- 800 a year, four to each robot arm of about 1,200 kg.
- A truck's fork passes through it and lifts the machine by it. The fork is 125 mm wide and 50 mm thick, and the driver needs some room to aim.
- It stands on a flat steel plate, 15 mm thick and 110 mm long in the fork's direction, and stays joined to it for good.
- From the fork's centre line, the plate ends 88 mm outboard. Inboard, a screw head begins at 101 mm.
- Lift: up to 6 kN upward, if only two of the four carry.
- Scrapes and knocks from fork tips; indoor dust.

A fork needs a roof to lift on and two sides to hold that roof down. One strip of 6 mm S235, laser-cut and bent twice, gives all three without a seam at the corners, and it welds readily to the plate.

The opening is 152 x 81 mm, which leaves 27 mm beside the fork and 31 mm in height. Outside, the hood is 164 mm wide, so it stays 6 mm inside the plate's end and 19 mm off the screw head.

With 6 kN spread over the fork's 125 mm, in the middle of a 158 mm span, the roof bends with 6,000 × (158 / 4 − 125 / 8) = 143,250 N mm. Over a section of 110 × 6² / 6 = 660 mm³ that is 217 MPa, under the steel's 235. The inside bend radius is 8 mm, more than the sheet's thickness, so the bends don't crack. The hood is as long as its plate, 110 mm.

The part in CadQuery (millimetres):

```python
"""Pocket hood."""

import cadquery as cq

POCKET_L = 110
HOOD_W = 164
HOOD_H = 87
HOOD_T = 6
HOOD_R = 8

inner, top = HOOD_W / 2 - HOOD_T, HOOD_H - HOOD_T

cavity = (
    cq.Workplane("XY")
    .box(POCKET_L, 2 * inner, top, centered=(True, True, False))
    .edges("|X and >Z")
    .fillet(HOOD_R)
)
hood = (
    cq.Workplane("XY")
    .box(POCKET_L, HOOD_W, HOOD_H, centered=(True, True, False))
    .edges("|X and >Z")
    .fillet(HOOD_R + HOOD_T)
    .cut(cavity)
)

result = hood
```
